At the robot's elbow a reducer sits in a round neck and turns the forearm. I need the ring that finishes the neck and clamps the reducer.

Datum: the neck's end face, positive toward the forearm. The neck is Ø94 outside, with a Ø85 pocket 15 deep. In it lies the reducer's flange, Ø84, its top at −8, with twelve holes on Ø74 over M3 threads in the neck that start at −15 and are 12 long. The reducer's body, Ø64, rises to +2. The forearm's hub, Ø60, turns inside the ring, and the forearm's face turns at +20. Leave 6 mm before it for a rubber seal, which can peg into any recesses. Outside Ø76.5 a lug on the forearm reaches back to +14.5 and turns with it.

The joint passes 43 N m at peak, and a crash tilts it with 190 N m. It is seen from outside. Indoors, one per robot, 600 a year.

Everything about this ring is round, so it is turned from 6061 tube, then drilled and counterbored.

It reaches down to the reducer's flange at −8, and its upper part clears the neck by 0.5 mm. The screws therefore press on the flange and not on the neck. The lower part, Ø84.96, centres in the Ø85 pocket; the upper part is Ø94, flush with the neck, and ends at +13. That leaves 7 mm before the forearm's face and 1.5 mm before its lug.

The bore is 65 mm, 0.5 mm clear of the reducer's body all round. Twelve Ø6 counterbores go 16 mm deep and leave 5 mm under the heads. An M3 x 20 screw then passes 5 + 7 mm and holds in 8 mm of thread. In the crash the hardest-loaded screw takes 4 × 190 / (12 × 0.074) = 860 N, which M3 screws of class 12.9 can carry.

CAD program (build123d, mm):

```python
"""Roll collar."""

import math
from collections import namedtuple
from build123d import *

PLAY = 0.04
LEAD = 0.4
PITCHES = {2.5: 0.45, 3: 0.5, 4: 0.7, 5: 0.8, 6: 1, 10: 1.5, 12: 1, 20: 1, 28: 1, 30: 1}
CLEAR = {2.5: 2.9, 3: 3.4, 4: 4.5, 5: 5.5, 10: 11}
NECK_R, NECK_END, COLLAR_END, SEAT_4 = 47, 127, 140, 112
COLLAR_BORE = 65
COLLAR_SEAT = 124
Unit = namedtuple("Unit", "size ratio od flange pcd bolt body depth face end bore shaft out_d out_pcd out_count out_bolt in_d in_pcd")
UNIT_17 = Unit(17, 80, 84, 7, 74, 3, 64, 28.5, 20, 35.5, 19, 24, 54, 40, 12, 3, 32, 25.5)
UNIT_BOLTS = 12
X, Y, Z = Vector(1, 0, 0), Vector(0, 1, 0), Vector(0, 0, 1)


def facing(origin, way):
    """The plane at origin that looks along way."""
    way = Vector(way)
    return Plane(origin, x_dir=Y if abs(way.X) > 1e-6 else X, z_dir=way)


def polar(r, angle, z=0):
    return Vector(r * math.cos(math.radians(angle)), r * math.sin(math.radians(angle)), z)


def revolved(points):
    """A solid about z from corners (r, z) or (r, z, fillet)."""
    with BuildPart() as body:
        with BuildSketch(Plane.XZ) as section:
            with BuildLine():
                Polyline([p[:2] for p in points], close=True)
            make_face()
            for r, z, radius in (p for p in points if len(p) == 3):
                fillet(section.vertices().sort_by_distance((r, z, 0))[0], radius)
        revolve(axis=Axis.Z)
    return body.part


def stepped(steps, inside=False):
    """Corners (r, z) of a turned contour, from (diameter, from, to) in rising z; each outer corner has a lead-in."""
    way, points = -1 if inside else 1, []
    for k, (d, start, end) in enumerate(steps):
        for z, other, along in ((start, k - 1, 1), (end, k + 1, -1)):
            free = way * (d - steps[other][0]) / 2 if 0 <= other < len(steps) else d
            lead = LEAD if min(free, end - start) > 2.2 * LEAD else 0
            points += [(d / 2 - way * lead, z), (d / 2, z + along * lead)][::along] if lead else [(d / 2, z)]
    return points


def turned(outside, inside):
    """A turned body from its outer and inner steps; an inner diameter of 0 is solid."""
    bore = stepped([s for s in inside if s[0]], True)
    solid = [s for s in inside if not s[0]]
    if solid:
        _, low, high = solid[0]
        bore = [(0, low), (0, high)] + ([(bore[1][0], high)] + bore[2:] if bore else [])
    return revolved(stepped(outside) + bore[::-1])


Holes = namedtuple("Holes", "kind way mouths d depth through", defaults=[False])  # kind: drill, tap, ream, pocket or seat (H7)


def ring(centre, way, pcd, count, start=0):
    """Points on a bolt circle."""
    return [facing(centre, way).from_local_coords(polar(pcd / 2, start + 360 * k / count)) for k in range(count)]


def sunk(way, seats, d, height):
    """Counterbores or spot faces, given by their floors."""
    return Holes("pocket", way, [Vector(p) + way * height for p in seats], d, height)


def cutters(table):
    """The solids that a table of holes takes out of a piece."""
    out = []
    for h in table.values():
        r, past = h.d / 2, 0.3 * h.through
        points = [(0, 0), (r + LEAD, 0), (r, -LEAD)] if h.kind == "seat" else [(0, 0), (r, 0)]
        points.append((r, -h.depth - past))
        if h.kind == "tap" and not h.through:
            core = r - PITCHES[h.d] / 2
            points += [(core, -h.depth), (core, -h.depth - 2.5 * PITCHES[h.d])]
        tool = revolved(points + [(0, points[-1][1])])
        out += [facing(p, h.way) * tool for p in h.mouths]
    return out


COLLAR_LOW, COLLAR_H = SEAT_4 + UNIT_17.flange - NECK_END, COLLAR_END - NECK_END  # z = 0 is the end of the neck; the collar clears it
COLLAR_STEPS = ([(UNIT_17.od + 1 - PLAY, COLLAR_LOW, 0.5), (2 * NECK_R, 0.5, COLLAR_H)], [(COLLAR_BORE, COLLAR_LOW, COLLAR_H)])
COLLAR_SEATS = ring((0, 0, COLLAR_SEAT - NECK_END), Z, UNIT_17.pcd, UNIT_BOLTS, 15)
COLLAR_HOLES = {
    "screw seats": sunk(Z, COLLAR_SEATS, 6, COLLAR_END - COLLAR_SEAT),
    "screws": Holes("drill", Z, COLLAR_SEATS, CLEAR[3], COLLAR_SEAT - NECK_END - COLLAR_LOW, True),
}

with BuildPart() as collar:
    add(turned(*COLLAR_STEPS))
    add(cutters(COLLAR_HOLES), mode=Mode.SUBTRACT)

result = collar.part
```
